The last link of a 10 kg robot arm carries the tool and houses a small circuit board. Let z = 0 be the middle of the wrist seam, with the tool side negative.

- **Tool:** ISO 9409-1-50-4-M6, face at z = −50.
- **Wrist spigot:** 69.94 across, end at z = −4; eight radial M3 countersunk screws at z = −0.2, first at 22.5°; a 3 mm pin at 0°, z = 0. A rubber ring, 80 across outside and 8 wide, covers the screws on a seat 77 across.
- **Board:** 58 across, 20 high with its plugs; three M3 screws on radius 22 at 60°, 180°, 300°, on 3 mm spacers. It gives off about 2 W.
- **In the side:** a push button and a socket, each with an M12 × 1 stem, 12 and 10 long, and a flange 14 across.

The wrist's peak torque is 70 N m. The wrist lifts this part. IP54; 500 a year.

Nearly every surface is round about one axis, so I turn it from 6061-T6 bar. Aluminium keeps it light and spreads the board's 2 W.

The body is 79 mm across. A room 64 mm wide, open to the wrist and with its floor at z = −33, takes the board with its plugs. That leaves 17 mm of metal behind the tool face: enough for blind M6 threads 10.5 mm deep, so no tool screw opens the room to dust. Under the 31.5 mm centring recess 11 mm remain.

The wrist end is a 70 mm socket. Radial screws hold it, and a notch for the pin lets it close one way only. The countersinks lie at z = −0.3, 0.1 mm nearer the tool than the spigot's threads, so the screws' cones draw the spigot onto the socket's floor.

Button and socket sit 19 mm from the seam, level with the room. Each has a 16 mm spot face, so its flange seals on a flat, and 6 mm of wall for its thread. The outside is anodised. A shallow groove runs round it behind the front edge.

CAD program (CadQuery, mm):

```python
"""Tool flange."""

import math
import cadquery as cq

LEAD_IN = 0.5
SLIP = 0.04
RING_THICK = 1.5
PITCH = {3: 0.5, 6: 1.0}
CLEARANCE = {3: 3.4}
SUNK_HEAD, SUNK_BELOW = 2, 0.2  # DIN 7991 head over thread; its depth under a round face
PILLAR_ANGLES = (60, 180, 300)
WRIST_D, RING, BRANCH_BORE, SOCKET_D = 80, 8, 64, 70
SEAM_SCREW, SEAM_SCREWS, DOWEL = 3, 8, 3
LIP_R = WRIST_D / 2 - RING_THICK
TOOL_D, TOOL_BODY, TOOL_FACE = 79, 44, 50
TOOL_LINE_Z, TOOL_LINE_W, TOOL_LINE_DEPTH, TOOL_LINE_EDGE = 38, 1, 0.5, 0.2  # the seam line behind the front edge, as a groove with broken edges
ISO_FACE_D, ISO_CIRCLE_R, ISO_CENTRE_D, ISO_CENTRE_DEPTH, ISO_PIN, ISO_SCREW = 63, 25, 31.5, 6, 6, 6
TOOL_ROOM = 33
TOOL_SCREW_R = 22
BUTTON_ANGLE, TOOL_PORT_Z, TOOL_PORT_FACE = 42, 19, 38
TOOL_SOCKET_ANGLE = 240
PORT_THREAD, PORT_SPOT = 12, 16  # M12 x 1, the panel thread of both button and M8 socket
PIN_L = 10
PIN_OUT = 3.5


def chamfered(points):
    """(radius, z) corners; a third number chamfers that corner."""
    corners = []
    for before, (r, z, *size), after in zip([points[-1], *points], points, [*points[1:], points[0]]):
        for other in (before, after) if size else ():
            share = size[0] / math.hypot(other[0] - r, other[1] - z)
            corners.append((r + (other[0] - r) * share, z + (other[1] - z) * share))
        if not size:
            corners.append((r, z))
    return corners


def turned(points):
    """A revolve about z of (radius, z) corners."""
    return cq.Workplane("XZ").polyline(chamfered(points)).close().revolve(360, (0, 0, 0), (0, 1, 0))


def drilled(wall, above=0.5):
    """A hole from z = 0 downward, with the drill's point."""
    r, end = wall[-1]
    return turned([(0, above), (wall[0][0], above), *wall, (0, end - r * math.tan(math.radians(31)))])


def blind_thread(size, depth):
    r = (size - PITCH[size]) / 2
    return drilled([(size / 2, -depth), (r, -depth), (r, -depth - 2.5 * PITCH[size])])


def spaced(count):
    return [(n + 0.5) * 360 / count for n in range(count)]


def on_top(tool, r, z, angles):
    placed = tool.translate((r, 0, z))
    return cq.Workplane("XY").newObject([placed.rotate((0, 0, 0), (0, 0, 1), a).val() for a in angles])


def underneath(tool, r, z, angles):
    return on_top(tool.rotate((0, 0, 0), (1, 0, 0), 180), r, z, angles)


def radially(tool, r, z, angles):
    return on_top(tool.rotate((0, 0, 0), (0, 1, 0), 90), r, z, angles)


flange = turned([
    (0, ISO_CENTRE_DEPTH - TOOL_FACE),
    (ISO_CENTRE_D / 2, ISO_CENTRE_DEPTH - TOOL_FACE),
    (ISO_CENTRE_D / 2, -TOOL_FACE, LEAD_IN),
    (ISO_FACE_D / 2, -TOOL_FACE, LEAD_IN),
    (ISO_FACE_D / 2, -TOOL_BODY),
    (TOOL_D / 2, -TOOL_BODY, 1.5),
    (TOOL_D / 2, -TOOL_LINE_Z, TOOL_LINE_EDGE),
    (TOOL_D / 2 - TOOL_LINE_DEPTH, -TOOL_LINE_Z),
    (TOOL_D / 2 - TOOL_LINE_DEPTH, TOOL_LINE_W - TOOL_LINE_Z),
    (TOOL_D / 2, TOOL_LINE_W - TOOL_LINE_Z, TOOL_LINE_EDGE),
    (TOOL_D / 2, -RING / 2),
    # From the outside of the groove over the lip to the socket's floor; z = 0 in the middle of the ring.
    (LIP_R, -RING / 2),
    (LIP_R, RING / 2, 0.3),
    (SOCKET_D / 2, RING / 2, LEAD_IN),
    (SOCKET_D / 2, -RING / 2),
    (BRANCH_BORE / 2, -RING / 2),
    (BRANCH_BORE / 2, -TOOL_ROOM),
    (0, -TOOL_ROOM),
])

pin_hole = drilled([(ISO_PIN / 2, -(PIN_L - PIN_OUT + 0.5))])
flange = (
    flange
    .cut(underneath(blind_thread(ISO_SCREW, 10.5), ISO_CIRCLE_R, -TOOL_FACE, spaced(4)))
    .cut(underneath(pin_hole, ISO_CIRCLE_R, -TOOL_FACE, [90]))
    .cut(on_top(blind_thread(3, 6.5), TOOL_SCREW_R, -TOOL_ROOM, PILLAR_ANGLES))
)

# Seam screws toward the lip's root, which leaves metal between the countersinks and its end.
seam_sink = SUNK_HEAD * SEAM_SCREW + 2 * SUNK_BELOW
seam_screw_z = seam_sink / 2 + 0.5 - RING / 2
seam_r = CLEARANCE[SEAM_SCREW] / 2
seam_end = SOCKET_D / 2 - LIP_R - 0.5
above = 1.02  # the cone nicks the groove's shoulder
seam_hole = turned([
    (0, above),
    (seam_sink / 2 + above, above),
    (seam_r, seam_r - seam_sink / 2),
    (seam_r, seam_end),
    (0, seam_end),
])
flange = flange.cut(radially(seam_hole, LIP_R, seam_screw_z, spaced(SEAM_SCREWS)))

# The notch in the lip takes the spigot's pin, so the seam closes in one position only.
notch = (
    cq.Workplane("XY", origin=(SOCKET_D / 2 - 1, 0, -DOWEL / 2 - 0.3))
    .box(WRIST_D / 2 - SOCKET_D / 2, DOWEL + SLIP, RING, centered=(False, True, False))
)
flange = flange.cut(notch)

port = turned([
    (0, 3),
    (PORT_SPOT / 2, 3),
    (PORT_SPOT / 2, 0),
    (PORT_THREAD / 2, 0),
    (PORT_THREAD / 2, -8),
    (0, -8),
])
flange = flange.cut(radially(port, TOOL_PORT_FACE, -TOOL_PORT_Z, [BUTTON_ANGLE, TOOL_SOCKET_ANGLE]))

result = flange
```
